- The driven end of a conveyor pulley: it joins the pulley's tube to a bearing and a chain sprocket.
- Datum: the tube's end face, measured outward.
- Tube: 52 mm outside, bored 41 mm (JS7) for 41 mm inward. An 8 mm pin crosses it 20 mm inside the end.
- Belt: runs at 60 mm diameter and reaches 30 mm past the tube.
- Bearing: 25 x 52 x 15 mm, from 55 to 70 mm, in a side plate whose inner face is at 55 mm. The inner ring turns with the pulley.
- Sprocket: 25 mm bore, 8 mm key 22 mm long, teeth at 88 mm, hub to 112 mm, pitch radius 38.6 mm.
- Torque: 52 N m running, 90 N m peak, in both directions.
- No heat may distort the seats.
- 200 a year.

Because heat is ruled out, the stub is pressed in. Its spigot is 41.06 mm in diameter and 40 mm long, 0.04 to 0.08 mm tight in the bore, and a cross hole takes the 8 mm pin as a second hold on the torque.

Outside the tube it widens to 60 mm for 45 mm and so carries the belt's edge. A 32 mm collar then sets the bearing at 55 mm. The journal is 25.01 mm, tight for a ring that turns with it, and runs on to 114 mm for the sprocket. The keyway is 4 mm deep.

At 90 N m the chain pulls with 2,330 N, 25.5 mm beyond the bearing's middle. That bends the journal with 59 N m, or 39 MPa, and the torque adds 29 MPa of shear. S355 bar carries both easily. It is turned in two chuckings, milled, drilled and zinc plated.

The model, in CadQuery:

```python
"""Drive stub."""

import cadquery as cq

HOUSING_X = 355
PULLEY_D = 60
DRUM_END = 345
TUBE_END = 300
TUBE_D = 52
TUBE_SEAT = 41
SPIGOT_L = 40
SPIGOT_PRESS = 0.06
CROSS_PIN = 8
SHAFT_D = 25
JOURNAL_D = SHAFT_D + 0.01
CHAIN_X = 388
KEY_L = 22
KEY_AT = 11

CUP_L = DRUM_END - TUBE_END
DRIVE_STUB_L = CHAIN_X + 26 - TUBE_END
SPIGOT_R = (TUBE_SEAT + SPIGOT_PRESS) / 2
CUP_OUTSIDE = [(SPIGOT_R - 0.8, -SPIGOT_L), (SPIGOT_R, 2 - SPIGOT_L), (SPIGOT_R, 0), (PULLEY_D / 2, 0), (PULLEY_D / 2, CUP_L - 1), (PULLEY_D / 2 - 1, CUP_L)]


def stub_outside(length):
    collar = HOUSING_X - TUBE_END
    return [*CUP_OUTSIDE, (16, CUP_L), (16, collar), (JOURNAL_D / 2, collar), (JOURNAL_D / 2, length - 1), (JOURNAL_D / 2 - 1, length)]


def turn(points):
    return cq.Workplane("XZ").polyline(points).close().revolve(360, (0, 0), (0, 1))


def cross_hole(z):
    return cq.Workplane("XZ").center(0, z - SPIGOT_L / 2).circle(CROSS_PIN / 2).extrude(TUBE_D, both=True)


def keyway(width, floor, z):
    return (
        cq.Workplane("YZ")
        .workplane(offset=floor)
        .center(0, z)
        .slot2D(KEY_L, width - 0.03, 90)  # P9
        .extrude(width)
    )


stub = (
    turn([(0, -SPIGOT_L), *stub_outside(DRIVE_STUB_L), (0, DRIVE_STUB_L)])
    .cut(keyway(8, SHAFT_D / 2 - 4, CHAIN_X + KEY_AT - TUBE_END))  # DIN 6885, 8 x 7
    .cut(cross_hole(0))
)

result = stub
```
